- Driven pulley on the auger shaft of a snow thrower.
- Datum: the belt's middle plane; plus is outward.
- Belt: six ribs, section PJ to ISO 9982, pitch 2.34 mm, 14 mm wide. The driving pulley is 38 mm over its ribs and turns at 3,000 rpm; this one should turn at about 2,400 rpm.
- Steel hub, which this part must grip: hexagon, 21 mm across flats, from -6.5 to +2 mm; round, 18 mm, on both sides of that, from -16 to +5 mm. A screw and washer clamp the hub's outer face to the shaft.
- Jam torque: 7.5 N m.
- Under a cover that is not sealed: damp, -20 to +40 °C.
- 50,000 a year.

For 2,400 rpm the pulley is 48 mm over its ribs: 48 / 38 is 1.26, and about 1.25 on the belt's pitch line.

It is moulded in PA6 with 30 % glass, straight over the steel hub. That saves a joint, and two slides in the mould form the grooves, so nothing is turned. The hub's hexagon carries the torque. Its flats are 12.1 mm wide and 8.5 mm long, so a jam presses the nylon with 2 × 7,500 / (8.5 × 12.1²) = 12 MPa at the corners. Plastic closes round the 18 mm part at both ends of the hexagon, which stops the pulley from creeping along.

The plastic ends 0.5 mm below the hub's outer face, so the washer clamps steel only.

A 3 mm web joins rim and boss and avoids a thick, sinking section. Flanges 1.5 mm high keep the belt on, with about 0.3 mm to spare on each side.

The part in FreeCAD (millimetres):

```python
"""Large pulley."""

from math import cos, pi, radians, sin, tan

import FreeCAD as App
import Part
from FreeCAD import Vector

SLEEVE_D = 18
PULLEY_END_X = 176
BELT_X = 171
RIBS = 6
RIB_PITCH = 2.34
RIB_DEPTH = 2
RIB_ROOT = 0.5
RIB_ANGLE = 40
LARGE_R = 24
PULLEY_W = 17
FLANGE_H = 1.5

RIB_ZS = [(k - (RIBS - 1) / 2) * RIB_PITCH for k in range(RIBS)]


def rib_line(radius):
    """The vee grooves of a pulley."""
    root = RIB_ROOT / 2
    mouth = root + RIB_DEPTH * tan(radians(RIB_ANGLE / 2))
    return [
        point
        for z in RIB_ZS
        for point in (
            (radius, z - mouth),
            (radius - RIB_DEPTH, z - root),
            (radius - RIB_DEPTH, z + root),
            (radius, z + mouth),
        )
    ]


HUB_END = PULLEY_END_X - BELT_X  # from the middle of the belt
HUB_HEX = (-PULLEY_W / 2 + 2, HUB_END - 3)

w, r, top = PULLEY_W / 2, LARGE_R, HUB_END - 0.5
flange = [(r, w - 1.2), (r + FLANGE_H, w - 1), (r + FLANGE_H, w), (r - 4, w), (r - 4.2, 1.5)]
profile = [
    *[(a, -z) for a, z in flange[::-1]],
    *rib_line(r),
    *flange,
    (14, 1.5),
    (13.9, top),
    (SLEEVE_D / 2, top),
    (SLEEVE_D / 2, -w),
    (13.8, -w),
    (14, -1.5),
]

outline = Part.makePolygon([Vector(a, 0, z) for a, z in profile + profile[:1]])
pulley = Part.Face(outline).revolve(Vector(0, 0, 0), Vector(0, 0, 1), 360)

hex_r = (SLEEVE_D + 3) / 2 / cos(pi / 6)
corners = [Vector(hex_r * cos(k * pi / 3), hex_r * sin(k * pi / 3), HUB_HEX[0]) for k in range(6)]
hexagon = Part.Face(Part.makePolygon(corners + corners[:1])).extrude(
    Vector(0, 0, HUB_HEX[1] - HUB_HEX[0])
)

result = pulley.cut(hexagon)
Part.show(result)
```
